The spool of a 5/2 air valve joins port 1 to 2 and 4 to 5 at rest, and 1 to 4 and 2 to 3 after moving 5 mm toward its tail, without cross-connecting ports. From the face that stops its tail, six fixed O-rings of 1.5 mm cord stand in a 10.4 mm bore at 14.2 to 59.2 mm, every 9 mm, with ports 3, 2, 1, 4 and 5 between them; 7.8 mm guides lie at 9.8–13.4 and 60–62.4 mm, an 11 mm bore for a piston with a lip seal (8 mm inside, 2.2 mm high) at 62.9–72.2 mm, and the front stop at 74.2 mm. Pilot air of 3 to 8 bar always presses on the tail and, to switch, on the piston too, against an estimated 6 to 12 N of drag; the open way must not throttle more than a 4 mm bore, and 160,000 spools are needed a year.

Air has to drive the spool both ways at 3 bar. The lands are 7.7 mm across, which leaves 1.35 mm for the 1.5 mm rings: a squeeze of 10%, for low drag. Their area, 46.6 mm², returns the spool with 46.6 x 0.3 = 14 N. The piston's bore has 95 mm², so the drive is (95 - 46.6) x 0.3 = 14.5 N.

Each land ends 2.5 mm past the ring that it shuts. With edges rounded at 0.5 mm, one ring shuts at 2.4 mm of stroke and the next opens at 2.6 mm. The rounding also lets a land enter its ring without cutting it.

The necks are 4 mm across. Inside an open ring of 7.4 mm they leave 30 mm², against 12.6 mm² in the tube.

The spool is 69.2 mm long, which gives 5 mm between the stops. It is turned from 6061-T6 with all lands in one chucking, so they run true to each other, and anodised against wear in the guides.

CAD program (FreeCAD, mm):

```python
"""Spool, drawn at rest along z, with the piston up. The face that stops the tail, from which the brief measures, is at z = 4.8."""

import FreeCAD as App
import Part
from FreeCAD import Vector

BODY_TOP = 77
CHAMBER_MID = 41.5
CHAMBER_PITCH = 9
SEAL_Z = [CHAMBER_MID + (n - 2.5) * CHAMBER_PITCH for n in range(6)]  # the middles of the O-rings
PILOT_SUPPLY = (14, 48, 5, 14.6)
PISTON_BORE = 11
STROKE = 5
SPOOL_RING, SPOOL_D, STEM = (7.5, 1.5), 7.7, 4  # rings of 60 Shore A, squeezed by 0.15 and greased
LAP, LAND_R = 2.5, 0.5  # a land ends this far past the ring that it shuts; its rounded edge enters one ring before the next opens
BUSH_L = 2.5
BUSH_Z = SEAL_Z[-1] + SPOOL_RING[1] / 2
PISTON_FLOOR = BUSH_Z + BUSH_L
PISTON_L, PISTON_PLAY, PISTON_GROOVE, LIP_SEAL = 4, 0.3, 2.4, (8, 2.2)  # the lip seal's bore and height
SPOOL_Z, SPOOL_STOP = PISTON_FLOOR + 0.5 + STROKE, 4.8  # the piston's underside at rest; the spot face that stops the tail
LANDS = [(PILOT_SUPPLY[3], SEAL_Z[1] + LAP), (SEAL_Z[2] - LAP + STROKE, SEAL_Z[3] + LAP), (SEAL_Z[4] - LAP + STROKE, SPOOL_Z)]  # at rest
COVER_ROOM = 2


def turned(*outline):
    points = [Vector(r, 0, z) for r, z in outline]
    profile = Part.Face(Part.makePolygon(points + points[:1]))
    return profile.revolve(Vector(0, 0, 0), Vector(0, 0, 1), 360)


def ring_grooves(part, levels, ring, width):
    inner, outer = ring[0] / 2, ring[0] / 2 + 2
    for z in levels:
        low, high = z - width / 2, z + width / 2
        part = part.cut(turned((inner, low), (outer, low), (outer, high), (inner, high)))
    return part


land, stem, piston = SPOOL_D / 2, STEM / 2, (PISTON_BORE - PISTON_PLAY) / 2
tail, top, nose = SPOOL_STOP + STROKE, SPOOL_Z + PISTON_L, BODY_TOP + COVER_ROOM
lands = [point for low, high in LANDS for point in ((stem, low), (land, low), (land, high), (stem, high))]
spool = turned((0, tail), (stem, tail), *lands[:-1], (piston, SPOOL_Z), (piston, top), (stem, top), (stem, nose), (0, nose))
land_edges = [
    e for e in spool.Edges
    if isinstance(e.Curve, Part.Circle)
    and abs(e.Curve.Radius - land) < 1e-4
    and e.Curve.Center.z < SPOOL_Z - 0.01
]
spool = spool.makeFillet(LAND_R, land_edges)
spool = ring_grooves(spool, [SPOOL_Z + PISTON_L / 2], LIP_SEAL, PISTON_GROOVE)

result = spool
Part.show(result)
```
